- Moving half of a two-part guard that keeps rubble off a hydraulic cylinder's rod.
- Datum: the rod-end pin, 40 mm in diameter; x runs toward the cylinder's foot pin. The pins are 588 mm apart closed and 1,003 mm open.
- On the pin there is room for it between 85 and 90.5 mm from the middle, on each side.
- It slides inside the fixed half, whose inner faces lie 91 mm to each side and 74 mm from the cylinder's axis. The fixed half reaches 540 mm from the foot pin.
- A stud near the foot takes up the first 72 mm from that pin.
- The cylinder's tube is 90 mm in diameter and reaches 533 mm from the foot pin.
- Struck by falling concrete; no gap may open at full stroke. 100 a year.

The stroke sets the length. At 500 mm the guard still overlaps the fixed half by 500 + 540 − 1,003 = 37 mm when the cylinder is fully out. When it is closed, the end stands 588 − 500 = 88 mm from the foot pin, 16 mm clear of the stud.

It is a channel of 4 mm S355, 180 mm wide outside, with its back 72 mm from the axis. That leaves 1 mm at each side and 2 mm at the back for sliding, and 23 mm over the cylinder's tube. The flanges reach 8 mm past the axis, so they cover the rod to just past its middle.

Two ears of 36 mm radius, with 40.3 mm holes, ride on the pin. The fixed half guides the other end sideways and outward, but it is open toward the tube. Without a stop, a blow turns the guard about its pin until its end lands there, 23 mm further in. At full stroke the fixed half's mouth is 1,003 − 540 = 463 mm from the pin, and a gap of 23 × 463 / 500 + 2 = 23 mm opens there, which the brief forbids. So a polyamide block sits under the back, flush with the free end: 40 mm wide, 25 mm long and 20 mm thick. It stops the guard after 23 − 20 = 3 mm, is still over the tube at full stroke (503 to 528 mm from the foot pin), and keeps the gap to 3 × 463 / 500 + 2 = 4.8 mm. The block is a piece of its own, tapped for two countersunk M6x20 screws, 20 mm apart. Their heads lie flush in the guard's back, which has only 2 mm to slide in. One laser-cut blank with two countersunk holes and two bends makes the guard; the back begins 48 mm from the pin.

The model, in OpenSCAD:

```openscad
// Guard 3 inner.

$fn = 96;
eps = 0.01;

PIN_D = 40;
GUARD_T = 4;
GUARD_IN = 90;
GUARD_STEP = 6;
GUARD_BACK = 78;  // of the outer guard, from the cylinder's axis
// for M6 countersunk screws: the hole, and its 90 degree sink at the outer face
STOP_HOLE = 6.6;
STOP_SINK = 13.5;

half = GUARD_IN;
back = GUARD_BACK - GUARD_STEP;
start = 48;
end = 500;
edge = -8;
edge_r = 8;
ear = 36;
neck = [ear + 45, edge];
neck_r = 30;
skirt = -60;
bend_r = 2 * GUARD_T;  // inside radius of the bends
stop_screws = [for (w = [10, -10]) [end - 12.5, w]];  // they hold a polyamide block, 40 wide, 25 long and 20 thick, under the back
low = back - 3 * GUARD_T - 2;

// A channel's filled section, w to each side, with its upper corners rounded
module arch(w, bottom, top, r) {
    hull() {
        for (s = [-1, 1])
            translate([s * (w - r), top - r]) circle(r);
        translate([-w, bottom]) square([2 * w, 1]);
    }
}

// Section of the bent sheet
module section() {
    difference() {
        arch(half, skirt, back, bend_r + GUARD_T);
        arch(half - GUARD_T, skirt - eps, back - GUARD_T, bend_r);
    }
}

// Side view: the ears round the pin, the long sides and the back
module side() {
    difference() {
        union() {
            // the hollow corner between ear and edge is filleted
            offset(r = -neck_r) offset(delta = neck_r) {
                hull() {
                    circle(ear);
                    polygon([[0, 0], neck, [start, low]]);
                }
                hull() {
                    polygon([[0, 0], neck, [end, low], [start, low]]);
                    translate([end - edge_r, edge + edge_r]) circle(edge_r);
                }
            }
            translate([start, 0]) square([end - start, back + 5]);
        }
        circle(d = PIN_D + 0.3);
    }
}

// Countersunk hole, down from the outer face
module stop_hole() {
    translate([0, 0, -eps]) {
        cylinder(d = STOP_HOLE, h = GUARD_T + 2 * eps);
        cylinder(r1 = STOP_SINK / 2 + eps, r2 = STOP_SINK / 2 - GUARD_T, h = GUARD_T + eps);
    }
}

difference() {
    intersection() {
        translate([-100, 0, 0]) rotate([0, 90, 0])
            linear_extrude(end + 200) section();
        translate([0, 0, -half - 5])
            linear_extrude(2 * (half + 5)) side();
    }
    for (s = stop_screws)
        translate([s[0], back, s[1]]) rotate([90, 0, 0]) stop_hole();
}
```
